Two of these carry the round hull of an underwater vehicle in its sheet-metal cradle, so 40 a year. Work from the top of the cradle's floor, on the centreline. The hull's axis is 93 mm above. Where it rests it has a groove 16.4 mm wide, with its bottom at 79.4 mm radius, and in the belly a hole 5.5 mm wide and 5 mm deep. A standard 5 x 18 mm steel dowel, standing on the floor, has to key the saddle to that hole.

The floor is 3 mm thick, with countersunk M3 clearance holes at ±32 mm across the vehicle. A steel band comes down beside the saddle on each side, its inner face 46.5 mm from the centreline at the floor, and clamps the hull down. Thrust can push the hull along the cradle with 72 N; assume that one saddle takes it all. The hull is plastic and mustn't be scored. Sea and fresh water.

The hull is soft, so what it rests on should be no harder: acetal, which also ignores seawater. The shape is one profile of constant width, milled from a block, then tapped and reamed.

It is 16 mm wide, to drop into the 16.4 mm groove, and 90 mm across, leaving 1.5 mm to the band on each side. The top is an arc of 79.4 mm radius, matching the groove's bottom, so the band's pull spreads over the whole arc. At the centre the saddle is 13.6 mm high.

The dowel's hole goes right through and is reamed to 4.95 mm for a press fit. An 18 mm dowel on the floor then stands 4.4 mm into the hull. At 72 N it bears there with 72 / (5 × 4.4) ≈ 3.3 MPa, which plastic takes easily. Two M3 threads, 10 mm deep, face the floor's holes; the saddle is 20 mm high there, so they stay blind.

The model, in CadQuery:

```python
"""Saddle, drawn on its side: y = 0 is the top of the cradle's floor, y points up and z runs along the hull."""

from math import sqrt
import cadquery as cq

CORE = {2.5: 2.05, 3: 2.5, 4: 3.3, 5: 4.2, 6: 5.0, 10: 8.5, 12: 10.5, 16: 14.5}  # tap drills
AXIS_Z = 100
HULL_R = 80
BAND_W = 16
BAND_T = 0.6
BAND_R = HULL_R - BAND_T
KEY_D = 5
DOWEL_PRESS = 0.05
SHEET_T = 3
CRADLE_Z = 4
SADDLE_W, SADDLE_SCREW_Y = 90, 32


def hole(d, depth):
    """A drilled hole up from y = 0, with the drill's point."""
    return (
        cq.Workplane("XY")
        .polyline([(0, 0), (d / 2, 0), (d / 2, depth), (0, depth + 0.3 * d)])
        .close()
        .revolve(360, (0, 0), (0, 1))
    )


def saddle_outline():
    centre, half = AXIS_Z - CRADLE_Z - SHEET_T, SADDLE_W / 2
    horn = centre - sqrt(BAND_R**2 - (half - 3) ** 2)
    return (
        cq.Workplane("XY")
        .moveTo(-half, 0)
        .lineTo(half, 0)
        .lineTo(half, horn)
        .lineTo(half - 3, horn)
        .threePointArc((0, centre - BAND_R), (3 - half, horn))
        .lineTo(-half, horn)
        .close()
    )


saddle = (
    saddle_outline()
    .extrude(BAND_W / 2, both=True)
    .faces("<Y")
    .workplane(origin=(0, 0, 0))
    .pushPoints([(-SADDLE_SCREW_Y, 0), (SADDLE_SCREW_Y, 0)])
    .hole(3, 10)
    .pushPoints([(0, 0)])
    .hole(KEY_D - DOWEL_PRESS)
)
for x in (-SADDLE_SCREW_Y, SADDLE_SCREW_Y):
    saddle = saddle.cut(hole(CORE[3], 12).translate((x, 0, 0)))

result = saddle
```
